This is the lower half of the drone's slide-in battery case, 50,000 a year. Datum: underside of the case at its nose, on the middle line; y toward the tail, mm.

Inside go a pouch cell, 30 x 60 x 10, from y 20 to 80, which needs room to swell, and a charger board, 29.6 x 17 x 1, centred at y 10 with its underside at z 3.8. The board carries a contact socket, 11 wide, facing the nose, and a USB-C socket facing +x at y 10; both stand on the board. A thermistor film, 0.5 thick, lies across the cell at y 22.4. A lid is welded on at z 13.4 and brings the case to 14.6. Its catch is rooted at y 73, over the cell, between two slots 1 wide; pressed, it dips 1.1 at the cell's end and 2.5 at the case's end.

The bay is 33 wide and 14.95 high. Its sill has two notches, 2.6 wide and 2 deep, at x ±7. The case must not go in upside down. The user pulls it out by its last few millimetres: the bay's rounded mouth ends at y 85 on the middle line and at y 81.6 on the flanks. The charger gets warm.

A lithium cell with a charger beside it calls for a flame-retardant plastic, so the tray is moulded in PC-ABS V0.

It is 32.6 mm wide and 88.5 mm long. The floor and ends are 1.2 mm, but the long walls only 1 mm, because the 30 mm cell needs the width. The cell's top lies at 11.2 mm, which leaves 2.2 mm to swell, but 1.7 mm over the thermistor and 2.2 - 1.1 = 1.1 mm under the pressed catch. A pouch swells by about a tenth as it ages, 1 mm here, so the catch still opens, but only just. A cross wall behind the cell, 11.8 mm high, guards its end. It stops 1.6 mm below the lid to let the catch dip, and the catch's slots lie open over the cell's last 7 mm, so a thin tool can still reach the pouch. Before the mould is made, the floor under the cell, still 1.2 mm in the model, must be thinned from inside to 1 mm, like the long walls. That makes room for a flame-retardant polycarbonate film, 0.2 mm thick with its glue, across the cell from y 70 to the cross wall. Under the pressed catch there remain 13.4 - 1 - 10 - 0.2 - 1.1 = 1.1 mm, as before.

Two keels, 1.6 mm deep, run under the floor and pass the sill's notches. Upside down, the case is 14.6 + 1.6 = 16.2 mm high and will not enter.

Low ribs carry the board and part it from the cell, and five slots under it let air in. The openings for both sockets run up to the rim, so the mould needs no slide and the board drops in from above. Three small ribs on each flank near the tail give finger and thumb a grip, and the nose's lower edge is bevelled to find the bay. The ribs make the case 33.8 mm wide, so they begin at y 82.3, just outside the bay's mouth.

The lid is welded on by ultrasound. Its face on the rim is flat, and a flat rim would give the weld nothing to melt first, so a bead, 0.3 mm high and 0.6 mm wide, runs along the middle of the rim's walls. It breaks off at the openings, and ends 0.5 mm short of the catch's slots, so that no melt holds the catch. The melt spreads into a film about 0.1 mm thick, which can lift the lid by as much; the bay has 14.95 - 14.6 = 0.35 mm to spare.

The part in CadQuery (millimetres):

```python
"""Battery tray. The origin is the drone's: the brief's datum lies at y = -17, z = 15.2."""

import math
import cadquery as cq

WALL = 1.2
THIN = 1.0  # long walls
RIB_DRAFT = 0.7
PACK_FRONT, PACK_END, PACK_HALF, PACK_Z, PACK_TOP = -17, 71.5, 16.3, 15.2, 29.8
PACK_RIM = PACK_TOP - WALL
PACK_RADIUS = 1.5
CELL_L = 60
CELL_Y = 33
LATCH_W = 16
KEY_X, KEY_H = 7, 1.6  # two keels under the pack pass notches in the sill; upside down they stop at the bay's roof
GRIP_RIBS, GRIP_H = (66, 68, 70), 0.6
PACK_BOARD, PACK_BOARD_Y, PACK_BOARD_Z = (29.6, 17), -7, 19
USB_W = 9.4
SOCKET_W = 11
BOARD_T = 1.0


def outline(z, ends, sides):
    """The pack's outline at the height z, its short and long sides moved in by ends and sides."""
    return (
        cq.Sketch()
        .rect(2 * (PACK_HALF - sides), PACK_END - PACK_FRONT - 2 * ends)
        .vertices()
        .fillet(max(PACK_RADIUS - min(ends, sides), 0.3))
        .moved(cq.Location((0, (PACK_FRONT + PACK_END) / 2, z)))
    )


def tub(*levels):
    """A drafted body: the pack's outline at each (height, ends, sides)."""
    return cq.Workplane("XY").placeSketch(*(outline(*level) for level in levels)).loft(ruled=True)


def lean(height, angle):
    return abs(height) * math.tan(math.radians(angle))


def rib(x0, x1, y0, y1, root, tip):
    """A drafted block with these sizes at its tip."""
    spread = 2 * lean(tip - root, RIB_DRAFT)
    return (
        cq.Workplane("XY", origin=((x0 + x1) / 2, (y0 + y1) / 2, root))
        .rect(x1 - x0 + spread, y1 - y0 + spread)
        .workplane(offset=tip - root)
        .rect(x1 - x0, y1 - y0)
        .loft(ruled=True)
    )


def mirrored(solid):
    """The solid and its twin across the middle plane."""
    return solid.mirror("YZ", union=True)


SOCKET_Z = PACK_BOARD_Z + BOARD_T
USB_SILL = SOCKET_Z - 0.2


def tray_body(wall=0.0):
    ends, sides = wall, wall * THIN / WALL
    draft = lean(PACK_RIM - PACK_Z, 0.6)
    return tub((PACK_Z + wall, ends + draft, sides + draft), (PACK_RIM, ends, sides))


def nose_bevel(z, high, long):
    """Takes the edge at the height z off the pack's nose, to lead it into the bay."""
    return (
        cq.Workplane("YZ")
        .polyline([(PACK_FRONT - long, z + 2 * high), (PACK_FRONT - long, z - high), (PACK_FRONT + 2 * long, z - high)])
        .close()
        .extrude(PACK_HALF + 1, both=True)
    )


def tray_notches():
    """For the contact socket, for the charging socket, and for the catch to dip into."""
    return [
        rib(-SOCKET_W / 2 - 0.1, SOCKET_W / 2 + 0.1, PACK_FRONT - 1, PACK_FRONT + 1.8, PACK_RIM + 1, SOCKET_Z),
        rib(PACK_HALF - 1.8, PACK_HALF + 1, PACK_BOARD_Y - USB_W / 2, PACK_BOARD_Y + USB_W / 2, PACK_RIM + 1, USB_SILL),
        rib(-LATCH_W / 2 - 0.4, LATCH_W / 2 + 0.4, PACK_END - 2, PACK_END + 1, PACK_RIM + 1, PACK_RIM - 2.6),
    ]


def weld_bead():
    """Along the middle of the rim, 0.6 wide and 0.3 high, to melt into the lid; it ends short of the slots beside the catch."""

    def flank(way):
        return tub(*((PACK_RIM + z, WALL / 2 + way * half, THIN / 2 + way * half) for z, half in ((-0.06, 0.35), (0.3, 0.05))))

    free = LATCH_W / 2 + 1.5
    return flank(-1).cut(flank(1)).cut(rib(-free, free, PACK_END - 2, PACK_END + 1, PACK_RIM + 1, PACK_RIM - 1))


low = PACK_Z + WALL - 0.3
tray = tray_body().cut(tray_body(WALL))

for y in (-6.8, 6.8):  # under the board
    tray = tray.union(mirrored(rib(13.4, 15.6, PACK_BOARD_Y + y - WALL / 2, PACK_BOARD_Y + y + WALL / 2, low, PACK_BOARD_Z)))

end = PACK_BOARD_Y + PACK_BOARD[1] / 2 + 0.15
tray = tray.union(mirrored(rib(10, 15.6, end, end + WALL, low, PACK_BOARD_Z + 4)))  # between board and cell

behind = CELL_Y + CELL_L / 2 + 0.5
tray = tray.union(rib(-15.6, 15.6, behind, behind + WALL, low, PACK_RIM - 1.6))  # guards the cell's end; stops short of the lid so that the catch can dip
tray = tray.union(mirrored(rib(KEY_X - WALL / 2, KEY_X + WALL / 2, PACK_FRONT + 3, behind, PACK_Z + 0.3, PACK_Z - KEY_H)))

for y in GRIP_RIBS:  # finger and thumb draw the pack by these
    tray = tray.union(mirrored(rib(PACK_HALF - 0.5, PACK_HALF + GRIP_H - 0.15, y - 0.55, y + 0.55, PACK_RIM, PACK_Z + 1)))

tray = tray.union(weld_bead())  # before the notches, which cut through it
for notch in tray_notches():
    tray = tray.cut(notch)
tray = tray.cut(nose_bevel(PACK_Z, 1, 1.2))

# air comes in under the charger
vents = (
    cq.Workplane("XY", origin=(0, PACK_BOARD_Y, PACK_Z))
    .rarray(2.4, 1, 5, 1)
    .slot2D(10, 1.2, 90)
    .extrude(WALL)
)
result = tray.cut(vents)
```
